Floor panel of a flat-pack studio cabinet. It carries the contents and passes all weight to four legs. Datum: centre of its upper face, x to the right, y to the rear.
- Three 25 mm uprights stand on it at x = -369, 141 and 369. Each is held by pins at y = 0 and ±224 (6 mm wood thread, 15 mm long) and 8 mm dowels at y = ±192, which need 12 mm of depth.
- It finishes flush with the carcass faces at x = ±381.5 and y = ±285.
- Foot axes lie at (±349.5, ±253). Each leg plate is centred 43 mm inward from there at 45°, with four M6 inserts, 10 mm across and 20 mm long, at 32 mm along that diagonal by 56 mm across it.
- Load: 1,050 N spread over it; 270 N pull on an insert.
- Heated rooms; edges and faces are seen. 2,000 a year.

The inserts set the thickness. They need holes 21 mm deep from below, so I use 25 mm plywood, which leaves 4 mm above them. Plywood also holds a thread close to an edge. It is bought with black melamine on both faces.

Carrying 1,050 N alone between feet 699 mm apart, the board sags about 1 mm (E taken as 6 GPa).

The upper face gets nine 5 mm pilots, 16 mm deep, and six 8 mm dowel holes, 12 mm deep. Pilots and insert holes together are deeper than the board, so they must not meet in plan. The closest pair is 21 mm apart between centres.

The board is routed to 761 × 568 mm, which leaves 1 mm on every edge for the band. All holes are blind. It is bored and sized from above, then turned over for the sixteen insert holes.

The part in FreeCAD (millimetres):

```python
"""Bottom."""

import FreeCAD as App
import Part
from FreeCAD import Vector

BOARD = 25
BAY_W = 485
COMPARTMENT_W = 203
WIDTH, DEPTH = BAY_W + COMPARTMENT_W + 3 * BOARD, 570
BAND = 1
SYSTEM = 32
CAM_PLACES = (-7 * SYSTEM, 0, 7 * SYSTEM)
DOWEL_PLACES = (-6 * SYSTEM, 6 * SYSTEM)
PIN_PILOT = 5
PIN_DEPTH = 16
DOWEL_D = 8
FACE_DEPTH = 12
FOOT_INSET = 32
PLATE_X = -43
BOLT_PITCH = (32, 56)  # the heads clear a 4 mm fillet weld round the leg
INSERT_PILOT = 8
INSERT_DEPTH = 21
SIDE_X = (WIDTH - BOARD) / 2
DIVIDER_X = SIDE_X - BOARD - COMPARTMENT_W
UPRIGHTS = (-SIDE_X, DIVIDER_X, SIDE_X)  # middle of each
CUT_W = WIDTH - 2 * BAND
CUT_D = DEPTH - 2 * BAND
CORNERS = [App.Placement(Vector(sx * (WIDTH / 2 - FOOT_INSET), sy * (DEPTH / 2 - FOOT_INSET), 0),
                         App.Rotation(Vector(0, 0, 1), turn))
           for sx, sy, turn in ((1, -1, -45), (1, 1, 45), (-1, 1, 135), (-1, -1, -135))]
BOLTS = [(sx * BOLT_PITCH[0] / 2, sy * BOLT_PITCH[1] / 2) for sx in (-1, 1) for sy in (-1, 1)]
LEG_BOLTS = [corner.multVec(Vector(PLATE_X + x, y, 0)) for corner in CORNERS for x, y in BOLTS]

board = Part.makeBox(CUT_W, CUT_D, BOARD, Vector(-CUT_W / 2, -CUT_D / 2, -BOARD))
holes = [Part.makeCylinder(PIN_PILOT / 2, PIN_DEPTH, Vector(x, y, -PIN_DEPTH))
         for x in UPRIGHTS for y in CAM_PLACES]
holes += [Part.makeCylinder(DOWEL_D / 2, FACE_DEPTH, Vector(x, y, -FACE_DEPTH))
          for x in UPRIGHTS for y in DOWEL_PLACES]
holes += [Part.makeCylinder(INSERT_PILOT / 2, INSERT_DEPTH, Vector(p.x, p.y, -BOARD))
          for p in LEG_BOLTS]
bottom = board.cut(holes)

result = bottom
Part.show(result)
```
